- Presses a rubber wiper blade against the rear of a squeegee bar, evenly over its whole length, so that no air leaks in behind the blade.
- The bar's rear face is 20 mm high and 500 mm wide, curved outward with a radius of 450 mm.
- The blade is 3 mm thick and should be squeezed to 2.6 mm.
- M4 button-head screws enter the bar at half its height, 40, 125 and 215 mm to each side of the middle.
- The blade is a wearing part: the band comes off and goes back many times.
- Dirty water and detergent; hands touch the edges.
- Yearly need: 200.

The screws are up to 98 mm apart along the curve, and rubber alone would bulge between them. A metal strip spreads their force. I make it as high as the bar, 20 mm, and as long as the blade.

At 1 mm thick it would spread the force too little: on rubber of about 4 N/mm² it would carry a screw's force only (4 x 193000 x 1.67 / 26.7)^(1/4) = 15 mm to each side, so midway between the outer screws the blade would not be squeezed at all, instead of by 0.4 mm, and air could leak in. So the strip is 5 mm thick: it carries the force 50 mm, and squeezes the blade by about 0.34 mm midway.

M4 x 12 screws would have only 12 - 5 - 2.6 = 4.4 mm in the bar. I ask the bar's designer for six M4 x 16 here, which have 8.4 mm in it.

The strip is of stainless 304. At 1 mm thick it would follow the curve easily: bending it to this radius would strain its skin by only 1 / 906 = 0.11 %. At 5 mm the strain is 5 / 910 = 0.55 %, which is past yield, and the screws can't be left to bend it. So it is rolled to shape, with 452.6 mm inside, which is the bar's radius plus the squeezed blade. So it lies on the rubber before the screws are tight, and keeps its curve when the blade is changed.

The strip is laser-cut with six 4.5 mm holes. It is too long to tumble, so its edges are drawn with a 0.3 mm break and brushed on the wheel. The four 5 mm edges across its ends are drawn sharp, and brushed as well.

CAD program (CadQuery, mm):

```python
"""Rear band. The z axis is the axis of the bar's curve, and +x points to the rear; z = 0 is the floor, 22 mm below the bar."""

from math import asin, cos, degrees, radians, sin
import cadquery as cq

BAR_HALF, BAR_Z = 250, (22, 42)
BAR_REAR = (238, 450)
BAND_T = 5                                  # stiff enough to squeeze the blade midway between the screws too
BLADE_SCREW_Z = 32
CLAMPED = 2.6
REAR_SCREWS = (40, 125, 215)
SIDES = (1, -1)                             # right, left
EDGE_BREAK = 0.3                            # brushed onto the cut edges of pieces that are too long to tumble


def polar(radius, angle):
    return radius * cos(radians(angle)), radius * sin(radians(angle))


def arc_angle(face, y):
    return degrees(asin(y / face[1]))


t = BAND_T
inside = BAR_REAR[1] + CLAMPED
outside = inside + t
half_arc = arc_angle(BAR_REAR, BAR_HALF - 1)

part = (
    cq.Workplane("XY", origin=(0, 0, BAR_Z[0]))
    .moveTo(*polar(inside, -half_arc))
    .lineTo(*polar(outside, -half_arc))
    .threePointArc((outside, 0), polar(outside, half_arc))
    .lineTo(*polar(inside, half_arc))
    .threePointArc((inside, 0), polar(inside, -half_arc))
    .close()
    .extrude(BAR_Z[1] - BAR_Z[0])
    .edges("%CIRCLE or |Z")
    .chamfer(EDGE_BREAK)
)

screw_hole = cq.Workplane("YZ", origin=(inside - 1, 0, BLADE_SCREW_Z)).circle(4.5 / 2).extrude(t + 2)
for s in SIDES:
    for y in REAR_SCREWS:
        part = part.cut(screw_hole.rotate((0, 0, 0), (0, 0, 1), arc_angle(BAR_REAR, s * y)))

result = part
```
